Sacks are collected into a layer on two sliding plates that meet in the middle and then part, so that the layer drops. You design the top surface of one plate.

Datum: the meeting line is y = 0, the plate's centre x = 0. Underneath lie three 40 mm square tubes, centred at y = 21, 360 and 700, from x = -860 to 860. Solid bars 20 mm thick close both ends, out to x = ±880, from y = 1 to 720. The channels in which the plate runs begin at x = ±890. A 12 x 200 seat for the drive belt is welded on top near one end, centred at y = 120. Pushers sweep 5 mm above the surface.

Load: 125 kg of sacks, spread over 1,200 x 500. A 50 kg sack, 600 x 400, may also fall 240 mm; it gives about 30 mm as it lands. Paper sacks must slide off without tearing. 40 a year.

Paper sacks and low pushers call for a surface with no screw, hole or joint in it. It is therefore one laser-cut sheet of S235, welded to tubes and bars from below and painted.

The sheet is 3.4 mm thick. From one tube's centre to the next it spans 339 mm. A resting layer presses with 0.002 N/mm², which gives 15 MPa and half a millimetre of sag. The falling sack is the real case: 240 mm of fall stopped in 30 mm multiplies its weight by nine, so about 135 MPa, which S235 stands.

It measures 1,760 x 719. At the ends it covers the bars fully and stays 10 mm clear of the channels. Its front edge lies 1 mm behind the meeting line, flush with the first tube, so the edge is backed where sacks are dragged over it and the two decks never touch. The corners have a 3 mm radius. A laser leaves the front edge square, and a square edge would tear paper sacks. The sheet's upper edge is therefore rounded to a radius of 1.5 mm before it is painted: along the whole front, and on round the corners, ends and rear, so that the tool runs through without a stop. Below it 1.9 mm of the edge stays straight. Where the belt's seat covers the rounding at an end, its weld fills it.

The model, in build123d:

```python
"""Layer deck."""

from build123d import *

T4 = 3.42
STEEL = "mild steel S235"
YELLOW = "#f2d20f paint"


def both(offset, middle=0):
    return (middle - offset, middle + offset)


TOWER_X = 1130
POST_W = 200
INNER_X = TOWER_X - POST_W
ROLLER_REACH = 50
CHEEK_BAR = 20
LIFT_X = INNER_X - ROLLER_REACH - CHEEK_BAR
LAYER_DEPTH = 720
DECK_EDGE_R = 1.5  # paper sacks are dragged over the front edge
PIECES = {}


def sheet(plane, thickness, corners, radius=0):
    """A flat plate on a plane, through its corners or as (width, height) about the origin."""
    with BuildSketch(plane) as outline:
        if isinstance(corners[0], tuple):
            Polygon(*corners, align=None)
        else:
            Rectangle(*corners)
        if radius:
            fillet(outline.vertices(), radius)
    extrude(outline.sketch, thickness, dir=plane.z_dir)


def rectangle(u, v):
    return ((u[0], v[0]), (u[1], v[0]), (u[1], v[1]), (u[0], v[1]))


def listed(make, name=None, **entry):
    make.piece = name or make.__name__.removeprefix("make_").replace("_", " ").capitalize()
    PIECES[make.piece] = entry
    return make


def made(material, finish):
    return lambda make: listed(make, folder=make.__name__.removeprefix("make_"), material=material, finish=finish)


@made(STEEL, YELLOW)
def make_layer_deck():
    with BuildPart() as deck:
        sheet(Plane.XY, T4, rectangle(both(LIFT_X + CHEEK_BAR), (1, LAYER_DEPTH)), 3)
        fillet(deck.edges().group_by(Axis.Z)[-1], DECK_EDGE_R)  # the upper edge, all round
    return deck.part


result = make_layer_deck()
```
